- Floor of a 51 kg wheeled robot. Positions from its middle, x right, y rear, in mm.
- Two wheels, 160 × 45, at x ±180; axle 45 above this part's top, sinking 16.
- Casters at (±120, ±175) sweep a 56 radius through it. Their seats: M5 at x ±48 and ±192, y ±149 and ±181; 110 N each.
- Wheel guides: M6 at (±130, ±20), 4 mm dowels at (±130, ±53).
- Posts, M6: (±175, ±100), (−70, −112), (70, 112).
- Battery, 9 kg: M5 at (±74, 60), (±26, −146); 4.2 screws at (±26, −100), (±26, 120).
- Skirts, 4.2 screws: (±60, ±236), (±205, ±110), (±207, ±92).
- Electrics, M4: (−44, 202), (16, 202), (±27, 158.5), (30, 176), (30, 224).
- Drain hose, 24 across: (−82, 98).
- Room inside the skirt: 435 × 495, corners rounded.
- Indoors, some splashes; 100 a year.

One flat sheet can hold every interface, so I laser-cut it from S235 steel and powder coat it. At 4.76 mm it takes M5 threads directly, about six turns, so seats and battery need no nuts.

The wheel cut-outs are open at the sides and 160 mm long. With a wheel 16 mm down, its chord at the plate's top is 149 mm, which leaves 5 mm at each end. The caster openings are 116 mm across, 2 mm outside the wheels' sweep. They leave a web of only about 5 mm at the outer edge, which the caster seats span from side to side.

For the dowels, the front one of each pair gets a 4.02 mm hole and the rear one a 4.02 × 6 mm slot pointing at it. A laser holds only about 0.1 mm in this sheet, so it cuts both 0.3 mm small; the hole is then reamed and the slot milled to size. That fixes the wheel's direction, yet both dowels go in if their spacing varies. Threads and dowel seats are masked from the coating.

CAD program (CadQuery, mm):

```python
"""Base plate."""

import math
import cadquery as cq

SIDES = (-1, 1)
SEAM = 0.5
CLEAR = {3: 3.4, 4: 4.5, 5: 5.5, 6: 6.6}
PASS = {2.9: 3.4, 3.5: 4, 4.2: 4.8}
HALF_W, HALF_D = 230, 260
FLAT, SIDE_R, NOSE_R, CORNER_R = 60, 520, 900, 85
PLATE_T = 4.76
PLATE_INSET = 13
POSTS = [(sx * 175, sy * 100) for sx in SIDES for sy in SIDES] + [(-70, -112), (70, 112)]
SKIRT_LUG, SKIN_LUG = (60, 236), (205, 110)
NOSE_SCREW = (100, 229)
BRIDGE_SCREW = (207, 92)
WHEEL_R = 80
TRACK = 360
GUIDE_X = 130
BLOCK_SCREW_Y = 20
DOWEL_Y = 53
DOWEL_EASY = 4.02
DOWEL_SLOT = 6
CASTER_X = 120
CASTER_Y = 175
CASTERS = [(sx * CASTER_X, sy * CASTER_Y) for sy in SIDES for sx in SIDES]
SEAT_SPAN = 58
SEAT_TONGUE = 10
CASTER_SEATS = [(x, y - math.copysign(SEAT_TONGUE, y)) for x, y in CASTERS]
SEAT_HOLES = [(sx * 72, sy * 16) for sx in SIDES for sy in SIDES]
RUNNER_X = 26
RUNNER_SCREW_Y = (-100, 120)
BATTERY = (112, 280, 170)
BATTERY_Y = 6
BATTERY_FRONT, BATTERY_REAR = (BATTERY_Y + sy * BATTERY[1] / 2 for sy in SIDES)
BATTERY_SCREW_Y = BATTERY_FRONT - 12
STRAP_X = 74
STRAP_Y = 60
CONTACTOR_AT = (-14, 202)
CONTACTOR_EAR = 30
PACK_SOCKET = (24, 40, 56)
PACK_SOCKET_EAR = 27
PACK_SOCKET_Y = BATTERY_REAR + SEAM + PACK_SOCKET[0] / 2
FUSE_AT = (30, 200)
FUSE_EAR = 24
DRAIN_AT = (-82, 98)
DRAIN_D = 24


def plan(inset=0):
    """The body seen from above: crowned sides and ends, joined by round corners."""
    side, nose = cq.Vector(HALF_W - SIDE_R, FLAT), cq.Vector(0, HALF_D - NOSE_R)
    to_side, to_nose, apart = SIDE_R - CORNER_R, NOSE_R - CORNER_R, (nose - side).Length
    run, way = (to_side**2 - to_nose**2 + apart**2) / (2 * apart), (nose - side).normalized()
    corner = side + way * run + cq.Vector(-way.y, way.x) * math.sqrt(to_side**2 - run**2)
    p = side + (corner - side).normalized() * (SIDE_R - inset)
    q = nose + (corner - nose).normalized() * (NOSE_R - inset)
    w, d = HALF_W - inset, HALF_D - inset
    side_r, corner_r = SIDE_R - inset, CORNER_R - inset
    return (
        cq.Workplane("XY")
        .moveTo(w, -FLAT)
        .lineTo(w, FLAT)
        .radiusArc((p.x, p.y), -side_r)
        .radiusArc((q.x, q.y), -corner_r)
        .threePointArc((0, d), (-q.x, q.y))
        .radiusArc((-p.x, p.y), -corner_r)
        .radiusArc((-w, FLAT), -side_r)
        .lineTo(-w, -FLAT)
        .radiusArc((-p.x, -p.y), -side_r)
        .radiusArc((-q.x, -q.y), -corner_r)
        .threePointArc((0, -d), (q.x, -q.y))
        .radiusArc((p.x, -p.y), -corner_r)
        .radiusArc((w, -FLAT), -side_r)
        .close()
    )


BLOCK_SCREWS = [(sx * GUIDE_X, sy * BLOCK_SCREW_Y) for sx in SIDES for sy in SIDES]
DOWELS = [(sx * GUIDE_X, sy * DOWEL_Y) for sx in SIDES for sy in SIDES]
DOWEL_HOLES, DOWEL_SLOTS = DOWELS[::2], DOWELS[1::2]
COVER_SCREWS, BRIDGE_SCREWS = ([(sx * x, sy * y) for sx in SIDES for sy in SIDES] for x, y in (SKIN_LUG, BRIDGE_SCREW))
SKIRT_SCREWS = [(sx * SKIRT_LUG[0], sy * SKIRT_LUG[1]) for sy in SIDES for sx in SIDES]
SEAT_SCREWS = [(cx + x, cy + y) for cx, cy in CASTER_SEATS for x, y in SEAT_HOLES]
STRAP_SCREWS, BATTERY_SCREWS = ([(sx * x, y) for sx in SIDES] for x, y in ((STRAP_X, STRAP_Y), (RUNNER_X, BATTERY_SCREW_Y)))
RUNNER_SCREWS = [(sx * RUNNER_X, y) for sx in SIDES for y in RUNNER_SCREW_Y]
FLOOR_UNIT_SCREWS = [(x + sx * ear, y) for (x, y), ear in ((CONTACTOR_AT, CONTACTOR_EAR), ((0, PACK_SOCKET_Y), PACK_SOCKET_EAR)) for sx in SIDES]
FLOOR_UNIT_SCREWS += [(FUSE_AT[0], FUSE_AT[1] + sy * FUSE_EAR) for sy in SIDES]
PLATE_THREADS = {5: SEAT_SCREWS + STRAP_SCREWS + BATTERY_SCREWS, 4: FLOOR_UNIT_SCREWS}

wheel_wells = (
    cq.Workplane("XY")
    .pushPoints([(sx * (TRACK / 2 + 20), 0) for sx in SIDES])
    .rect(100, 2 * WHEEL_R)
    .extrude(PLATE_T)
    .edges("|Z")
    .fillet(10)
)

plate = (
    plan(PLATE_INSET)
    .extrude(PLATE_T)
    .pushPoints(CASTERS)
    .circle(SEAT_SPAN)
    .cutBlind(PLATE_T)
    .cut(wheel_wells)
)
for points, d in ((POSTS + BLOCK_SCREWS, CLEAR[6]), (COVER_SCREWS + SKIRT_SCREWS + BRIDGE_SCREWS + RUNNER_SCREWS, PASS[4.2]),
                  (DOWEL_HOLES, DOWEL_EASY), ([DRAIN_AT], DRAIN_D + 2), *((points, d) for d, points in PLATE_THREADS.items())):
    plate = plate.pushPoints(points).circle(d / 2).cutBlind(PLATE_T)
plate = plate.pushPoints(DOWEL_SLOTS).slot2D(DOWEL_SLOT, DOWEL_EASY, 90).cutBlind(PLATE_T)

result = plate
```
